- Guides the sliding jaw of a phone clamp and passes a spring's pull to it. Two work side by side.
- Datum: top face of the hollow rail in which it runs. Sizes in mm.
- Above, the jaw rests on the datum. It has a 3.05 seat, 2.5 deep, then an M2.5 thread up to 9.5.
- Below, a 3.25 hole guides the rod for 4.
- Under that hole sits a spring, 3.5 inside and 4.5 outside, 59.9 long at rest. It pushes down on the rod's lower end.
- The rail's bore is 5.3 down to 30.9 below the datum, then at least 6.2. That step must stop the rod after 33 of travel. The rail ends 66 below the datum.
- Load: 3 to 11 N of pull, with 110 N mm of bending at the jaw.
- It is fitted and turned from below. Damp air.
- 400,000 a year.

At 400,000 a year a long shoulder screw is best cold headed, here from C10C steel with a rolled thread and 5 µm of nickel against damp. The 3 mm shank has a section modulus of 2.65 mm³, so 110 N mm bends it with about 42 MPa.

The shank is 66.4 mm long and enters the jaw's seat by 2.5 mm. The seat is short and has 0.05 mm of play, so the M2.5 thread, 5.5 mm long, takes a share of the bending as well as the pull. Its core is 1.95 mm across, with a section modulus of 0.73 mm³. Even all of the 110 N mm would bend it with about 150 MPa, and cold-worked C10C yields at about 300 MPa. The head is 6 mm across and 1.6 mm thick. It carries the spring, passes the wide part of the bore and meets the step after 33 mm. At rest it lies 0.5 mm inside the rail. A slot 0.8 mm wide takes a screwdriver from below. At twice the shank's diameter the head is easy to form, and a 0.2 mm radius under it eases the corner.

CAD program (CadQuery, mm):

```python
"""Guide rod, thread up. Z = 0 is the head's upper face, 63.9 below the rail's top face at rest.

PLATE_Z, RAIL_TOP and GUIDE_Z are heights above the clamp's hinge: the rail's two ends and the head's upper face.
"""

import cadquery as cq

PLATE_Z = 17.5
RAIL_TOP = 83.5
GUIDE_D = 3
GUIDE_HEAD_D = 6
GUIDE_HEAD_T = 1.6
GUIDE_SLOT = 0.8
THREAD_D = 2.5
THREAD_L = 5.5
GUIDE_SINK = 2.5
GUIDE_Z = PLATE_Z + 0.5 + GUIDE_HEAD_T
GUIDE_L = RAIL_TOP + GUIDE_SINK - GUIDE_Z

tip = GUIDE_L + THREAD_L
rod = (
    cq.Workplane("XZ")
    .polyline([
        (0, -GUIDE_HEAD_T), (GUIDE_HEAD_D / 2, -GUIDE_HEAD_T), (GUIDE_HEAD_D / 2, 0), (GUIDE_D / 2, 0), (GUIDE_D / 2, GUIDE_L),
        (THREAD_D / 2, GUIDE_L), (THREAD_D / 2, tip), (0, tip),
    ])
    .close()
    .revolve(360, (0, 0), (0, 1))
    .edges("%CIRCLE")
    .filter(lambda e: e.Center().z < 0.1)
    .fillet(0.2)
)
slot = cq.Workplane("XY", origin=(0, 0, -GUIDE_HEAD_T)).box(2 * GUIDE_HEAD_D, GUIDE_SLOT, 2 * GUIDE_SLOT)

result = rod.cut(slot)
```
